A wheelchair carrier tilts on this shaft, which crosses the whole base of a stair climber. Positions are from the base's middle and are the same on both sides.

- The carrier's two bronze bushes, 20 mm bore, sit from 97.6 to 120.6 mm. They swing through 42.5 degrees.
- Inner plates from 121 to 127 mm have 20 mm bores.
- A free-running belt roller, 20.2 mm bore and 34.4 mm wide, turns between the inner and outer plates.
- Outer plates from 162 to 168 mm have 16 mm bores and are fitted last. Nothing may project beyond them.
- Each bush loads the shaft with up to 5 kN.
- The shaft goes in from one side, through both inner plates and the carrier.
- Damp and grit.
- 200 a year.

Because the shaft is pushed in from the side, its middle has one diameter all the way: 19.9 mm, which slides through the inner plates and runs in the bushes.

The bushes sit close to the inner plates, so bending stays small. From the middle of a bush to the middle of its plate is 15 mm, and 5 kN gives 75 N m, or 97 MPa. C45 carries that easily. The bush pressure is 11 MPa, acceptable for a slow swing.

The ends step down to just under 16 mm for the outer plates. These steps lie 0.2 mm inside the plates, so closing the frame traps the shaft without clips or threads. They also leave it 0.2 mm of play each way: a shaft as long as the frame is wide, slid to one side, would stand 0.2 mm proud of that plate. So each end stops 0.3 mm short of the plate's outer face, at 167.7 mm from the middle, and stays at least 0.1 mm inside it. The ends are turned first, then the middle is ground for the bushes. Last, the shaft is zinc plated against the damp; 8 microns of zinc add 0.016 mm to each diameter, which still leaves both free in their bores.

The part in CadQuery (millimetres):

```python
"""Pivot shaft."""

import cadquery as cq

LEAD_IN = 0.5
PLATE = 6
INNER_X, BAY = 121, 35
BAY_X = INNER_X + PLATE
OUTER_X = BAY_X + BAY
SIDE_X = OUTER_X + PLATE
PIVOT_SHAFT_D, PIVOT_END_D = 19.9, 16

shoulder, d = OUTER_X - 0.2, PIVOT_END_D - 0.04
tip = SIDE_X - 0.3  # more than the play at the shoulders, so that neither end can stand proud of its plate

ends = cq.Workplane("XY").circle(d / 2).extrude(tip, both=True).faces("|Z").edges().chamfer(LEAD_IN)
result = (
    cq.Workplane("XY")
    .circle(PIVOT_SHAFT_D / 2)
    .extrude(shoulder, both=True)
    .faces("|Z")
    .edges()
    .chamfer(LEAD_IN)
    .union(ends)
)
```
